- Drives one cleaning disc of a window cleaning robot, at 61:1.
- Distances run along its axis from the driven end.
- Wheel: acetal, 61 teeth, module 1, 20° pressure angle, right-hand helix of 6.4°, pitch radius 30.7 mm. Its axis crosses at right angles, 21.5 mm along and 35.2 mm away.
- Two flanged ball bearings, 5 x 10 x 4 mm, with inner rings of 6.5 mm outside diameter. Their facing sides stand at 8.5 and 34.5 mm.
- A floating coupling with a slot 2.55 mm wide reaches over the first 3.9 mm.
- 4,270 rpm, both ways, greased. Peak 66 mN m in and 2.4 N m at the wheel.
- Unpowered, it must hold 0.77 N m at the wheel.
- 120,000 a year.

The centre distance leaves 4.5 mm of pitch radius, and the ratio asks for a single start. The lead angle is then 6.4°. Its tangent, 0.112, lies just under the friction I expect at rest (0.12 / cos 20° = 0.128), so the load cannot turn the worm back, though with little to spare.

At peak the wheel pushes it endways with 2.4 / 0.0307 = 78 N. Shoulders 6.4 mm across pass that to the bearings' inner rings and stay clear of the outer ones. Bending at the 6.5 mm root is about 15 MPa, so free-cutting steel is ample, and it turns cleanly.

Thread and journals are turned in one chucking. The thread is 11 mm across and 14 mm long, over four turns. The flanks are polished to spare the acetal, and the journals ground to 5 mm k5 for a light press. Two flats leave a 2.5 mm tang for the coupling.

CAD program (FreeCAD, mm):

```python
"""Worm."""

import math
import FreeCAD as App
import Part
from FreeCAD import Vector

DISC_X = 75.0
MODULE = 1.0
PRESSURE_ANGLE = 20.0
BACKLASH = 0.16
WORM_PITCH_D = 9.0
HELIX = math.degrees(math.asin(MODULE / WORM_PITCH_D))  # the single-start worm's lead angle, and the wheel's helix; both are right-handed
FACE_MODULE = MODULE / math.cos(math.radians(HELIX))
WORM_D, WORM_ROOT_D, WORM_LEAD = WORM_PITCH_D + 2 * MODULE, WORM_PITCH_D - 2.5 * MODULE, math.pi * FACE_MODULE
WORM_X, WORM_L, WORM_THREAD_L, WORM_BODY_D, WORM_JOURNAL_D = 53.5, 39.0, 14.0, 6.4, 5.008  # the journals with the interference of their fit
WORM_MESH = DISC_X - WORM_X
WORM_GROOVE_W = WORM_LEAD / 2 - 2.5 * MODULE * math.tan(math.radians(PRESSURE_ANGLE)) + BACKLASH / 2
WORM_CENTRE_D = 1.8  # centre hole in its far end
THRUST_SPAN = 13.0
TANG_T = 2.5
TANG_L = 4.2
ENDS = (-1, 1)


def lean(height, angle):
    return height * math.tan(math.radians(angle))


def section(points):
    """A closed outline in the XZ plane."""
    corners = [Vector(x, 0, z) for x, z in points]
    return Part.makePolygon(corners + corners[:1])


def turned(points):
    return Part.Face(section(points)).revolve(Vector(0, 0, 0), Vector(0, 0, 1), 360)


def two_flats(across, z0, z1):
    """What is milled off a shaft to leave two flats, which face along X."""
    return [Part.makeBox(3, 10, z1 - z0, Vector(x, -5, z0)) for x in (across / 2, -across / 2 - 3)]


WORM_SHOULDERS = [WORM_MESH + e * THRUST_SPAN for e in ENDS]
WORM_THREAD = [WORM_MESH + e * WORM_THREAD_L / 2 for e in ENDS]
WORM_TURNS = 3  # to each side of the mesh, so that the groove runs out at both ends

journal, body, tip, root = WORM_JOURNAL_D / 2, WORM_BODY_D / 2, WORM_D / 2, WORM_ROOT_D / 2
(near, far), (start, end) = WORM_SHOULDERS, WORM_THREAD
out, centre = tip + 0.1, WORM_CENTRE_D / 2
mouth = WORM_GROOVE_W / 2 + lean(out - root, PRESSURE_ANGLE)

path = Part.Wire(Part.makeHelix(WORM_LEAD, WORM_LEAD, root))
sweep = Part.BRepOffsetAPI.MakePipeShell(path)
sweep.setBiNormalMode(Vector(0, 0, 1))  # keeps the section upright and radial
sweep.add(section([(root, -WORM_GROOVE_W / 2), (out, -mouth), (out, mouth), (root, WORM_GROOVE_W / 2)]))
sweep.build()
sweep.makeSolid()
groove = sweep.shape()

worm = turned([(0, 0), (journal - 0.3, 0), (journal, 0.3), (journal, near), (body, near), (body, start), (tip, start), (tip, end), (body, end), (body, far), (journal, far),
               (journal, WORM_L - 0.3), (journal - 0.3, WORM_L), (centre, WORM_L), (0, WORM_L - centre)])
worm = worm.cut(two_flats(TANG_T, 0, TANG_L))
for k in range(-WORM_TURNS, WORM_TURNS):
    worm = worm.cut(groove.translated(Vector(0, 0, WORM_MESH + k * WORM_LEAD)))

result = worm
Part.show(result)
```
